Two powered swivels aim a robot's water cannon. This is the fixed body that holds spindle bearing and worm drive in line.

Origin: spindle axis and inlet face; z into the body, mm.
- Inlet flange: pilot 124.9, 3 high.
- First bearing: cup 125 x 18, its back at z 31, thrust towards +z.
- Worm wheel: 148 across, 20 wide, at z 45.
- Cover: seats at z 76, pilot 149.9 x 10; it carries the second bearing, 46 further on.
- Worm: axis at x 85, z 45, along y; 34.5 across. Its 40 x 12 bearings lie outside y ±62. A cap with a 39.9 x 3.9 spigot closes each end by four M5 screws on a 38 square.
- Four M8 screws on a 164 circle, at 45° to x, pass right through.

Loads: 10.2 kN of thrust and 1.0 kN m of tilting. Outdoors, wet. 400 a year.

Most of the work is in bores and seats, which a casting would still need machined. At 400 a year I mill it from 6061-T6 billet, then hard anodise and powder coat it. Bores and threads are plugged for both coats, and the joint faces masked from the powder: 50 µm of anodising alone would narrow a bore by 0.05 mm, and the bearings have only 0.02 mm of press.

The plan is a 180 mm round with a box for the worm, out to x 112 and y ±78. That leaves 7 mm of wall beside the worm's bearings, and a seat 16 mm deep for each bearing and its cap's spigot. A 37 mm tunnel joins the seats and clears the worm.

From the inlet side a 124.98 mm bore, 31 mm deep, takes pilot and cup. The cup bears on a lip 3 mm thick with a 114 mm opening. From thrust alone its root sees about 48 MPa in bending. Tilting puts at most 1,000 / 0.046 = 22 kN on the cup, or 10 MPa on its seat.

From the other side a 150 mm bore takes wheel and cover. The 9 mm screw holes pass only 2.5 mm outside it, the price of a small body.

CAD program (FreeCAD, mm):

```python
"""Swivel housing."""

import math
import FreeCAD as App
import Part
from FreeCAD import Vector

SWIVEL_R = 90
SWIVEL_H = 76
SWIVEL_PCD = 164
RACE_Z = (8, 59)
RACE_D = 125
RACE_W = 23
RIB_D = 114
RIB_T = 3
WHEEL_ROOM = 150
WORM_X = 85
WORM_Z = 45
WORM_BOX = 112
WORM_HALF = 78
WORM_SEAT = 62
CAP_SCREW = 19
PRESS = 0.02  # interference of bearing seats
PITCH = {3: 0.5, 4: 0.7, 5: 0.8, 6: 1, 8: 1.25, 10: 1.5, 12: 1.75, 16: 2, 20: 2.5}
FLIP = App.Placement(Vector(0, 0, 0), App.Rotation(Vector(1, 0, 0), 180))


def polar(r, angle, about=(0, 0)):
    return about[0] + r * math.cos(math.radians(angle)), about[1] + r * math.sin(math.radians(angle))


def at(points, z=0):
    return [App.Placement(Vector(x, y, z), App.Rotation()) for x, y in points]


def circle_of(count, pcd, z=0, start=0):
    return at([polar(pcd / 2, start + 360 * k / count) for k in range(count)], z)


def square_of(half, z=0):
    return at([(x, y) for x in (-half, half) for y in (-half, half)], z)


WORM = App.Placement(Vector(WORM_X, 0, WORM_Z), App.Rotation(Vector(1, 0, 0), -90))
OUT = App.Placement(Vector(0, 0, WORM_HALF), App.Rotation())
MOTOR_END, KNOB_END = WORM * OUT, WORM * FLIP * OUT


def outline(blend, corner):
    """The round body with the worm box, blended into each other."""
    y = WORM_HALF + blend
    x = math.sqrt((SWIVEL_R + blend) ** 2 - y ** 2)
    angle = math.degrees(math.atan2(y, x))
    box_x, box_y = WORM_BOX - corner, WORM_HALF - corner

    side = Vector(WORM_BOX, box_y, 0)
    corner_mid = Vector(*polar(corner, 45, (box_x, box_y)), 0)
    corner_end = Vector(box_x, WORM_HALF, 0)
    blend_start = Vector(x, WORM_HALF, 0)
    blend_mid = Vector(*polar(blend, 225 + angle / 2, (x, y)), 0)
    blend_end = Vector(*polar(SWIVEL_R, angle), 0)

    def low(p):
        return Vector(p.x, -p.y, 0)

    edges = [
        Part.LineSegment(low(side), side),
        Part.Arc(side, corner_mid, corner_end),
        Part.LineSegment(corner_end, blend_start),
        Part.Arc(blend_start, blend_mid, blend_end),
        Part.Arc(blend_end, Vector(-SWIVEL_R, 0, 0), low(blend_end)),
        Part.Arc(low(blend_end), low(blend_mid), low(blend_start)),
        Part.LineSegment(low(blend_start), low(corner_end)),
        Part.Arc(low(corner_end), low(corner_mid), low(side)),
    ]
    return Part.Face(Part.Wire([e.toShape() for e in edges]))


def drill(shape, d, depth, places):
    for place in places:
        tool = Part.makeCylinder(d / 2, depth, Vector(0, 0, -depth))
        shape = shape.cut(tool.transformed(place.toMatrix()))
    return shape


def tap(shape, d, depth, places):
    """Blind threads, with the tap drill three pitches deeper."""
    shape = drill(shape, d, depth, places)
    return drill(shape, round(d - PITCH[d] + 0.01, 1), depth + 3 * PITCH[d], places)


floor = RACE_Z[0] + RACE_W
part = outline(20, 2).extrude(Vector(0, 0, SWIVEL_H))

# bearing race, rib and wheel room, with lead-ins at both ends
race_r = (RACE_D - PRESS) / 2
wheel_z = floor + RIB_T
for tool in (
    Part.makeCylinder(RIB_D / 2, SWIVEL_H),
    Part.makeCylinder(race_r, floor),
    Part.makeCone((RACE_D + 1) / 2, race_r, 0.5),
    Part.makeCylinder(WHEEL_ROOM / 2, SWIVEL_H - wheel_z, Vector(0, 0, wheel_z)),
    Part.makeCone(WHEEL_ROOM / 2, (WHEEL_ROOM + 1) / 2, 0.5, Vector(0, 0, SWIVEL_H - 0.5)),
):
    part = part.cut(tool)

# worm bore and its bearing seats
part = drill(part, 37, 2 * WORM_HALF, [MOTOR_END])
part = drill(part, 40 - PRESS, WORM_HALF - WORM_SEAT, [MOTOR_END, KNOB_END])
seat_r = (40 - PRESS) / 2
lead = 20.5 - seat_r
for end in (MOTOR_END, KNOB_END):
    cone = Part.makeCone(seat_r, 20.5, lead, Vector(0, 0, -lead))
    part = part.cut(cone.transformed(end.toMatrix()))

part = tap(part, 5, 10, [end * p for end in (MOTOR_END, KNOB_END) for p in square_of(CAP_SCREW)])
part = drill(part, 9, SWIVEL_H, circle_of(4, SWIVEL_PCD, SWIVEL_H, 45))

result = part.removeSplitter()
Part.show(result)
```
